- Carries a drone motor's rotor in two bearings and holds it down against propeller thrust.
- Datum: underside of the lower bearing, z = 0, upward positive.
- Bearings 6001, 12 mm bore and 8 mm wide, at z = 0 to 8 and 37.5 to 45.5. Their inner rings must slide on.
- Shim from 45.5 to 46.5, then the aluminium bell from 46.5 to 55, with a 12.00 mm bore that must grip.
- The propeller hub lies on the bell; its 18 mm bore is to be centred.
- A 12 x 1 mm DIN 471 circlip goes under the lower bearing. A fixed wall lies at z = −7.
- 191 N upward. Drive torque passes from bell to hub, not through this part.
- Wet, with pesticide mist. 1,200 a year.

The shaft is 61.5 mm long and works in mist, so I turn it from stainless 303 and grind the journal. The journal is 12.00 mm, for a push fit in both bearings. In the bell it grows to 12.03 mm, which gives a press fit in the 12.00 mm bore.

A head 3 mm high lies on top of the bell. The propeller's pull therefore reaches the shaft through a shoulder and doesn't depend on the press. At 17.95 mm across, the same head centres the hub.

The pull leaves through the circlip under the lower bearing. Its groove is 11.5 mm in diameter and 1.1 mm wide. The shoulder area is 9.2 mm², so 191 N makes 21 MPa. The shaft ends 3.5 mm below the bearing, half-way to the wall, with a chamfer that leads it into the bearings.

The part in build123d (millimetres):

```python
"""Motor shaft. The brief's datum, the underside of the lower bearing, lies at z = 27 here."""

from build123d import *

BEARING = (12, 28, 8)
BEARING_Z = (27, 64.5)
BELL_UNDER, BELL_TOP = 73.5, 82
SHAFT_D, SHAFT_END, SHAFT_HEAD, CIRCLIP_GROOVE = BEARING[0], 23.5, (17.95, 3), (11.5, 1.1)  # DIN 471


def half_section(outside, inside=None):
    """The section of a round piece, from its outside and its bore as (radius, z), both from the top down."""
    with BuildSketch(Plane.XZ) as section:
        Polygon(*outside, *(inside or [(0, outside[0][1]), (0, outside[-1][1])])[::-1], align=None)
    return section.sketch


GROOVE_Z, SHAFT_SEAT = (BEARING_Z[0] - CIRCLIP_GROOVE[1], BEARING_Z[0]), SHAFT_D + 0.03
SHAFT = [(SHAFT_HEAD[0] / 2 - 0.5, BELL_TOP + SHAFT_HEAD[1]), (SHAFT_HEAD[0] / 2, BELL_TOP + SHAFT_HEAD[1] - 0.5), (SHAFT_HEAD[0] / 2, BELL_TOP), (SHAFT_SEAT / 2, BELL_TOP), (SHAFT_SEAT / 2, BELL_UNDER + 0.5),
         (SHAFT_D / 2, BELL_UNDER), (SHAFT_D / 2, SHAFT_END + 0.6), (SHAFT_D / 2 - 0.6, SHAFT_END)]

with BuildPart() as shaft:
    revolve(half_section(SHAFT), Axis.Z)
    with BuildSketch(Plane.XY.offset(GROOVE_Z[0])):
        Circle(SHAFT_D)
        Circle(CIRCLIP_GROOVE[0] / 2, mode=Mode.SUBTRACT)
    extrude(amount=CIRCLIP_GROOVE[1], mode=Mode.SUBTRACT)

result = shaft.part
```
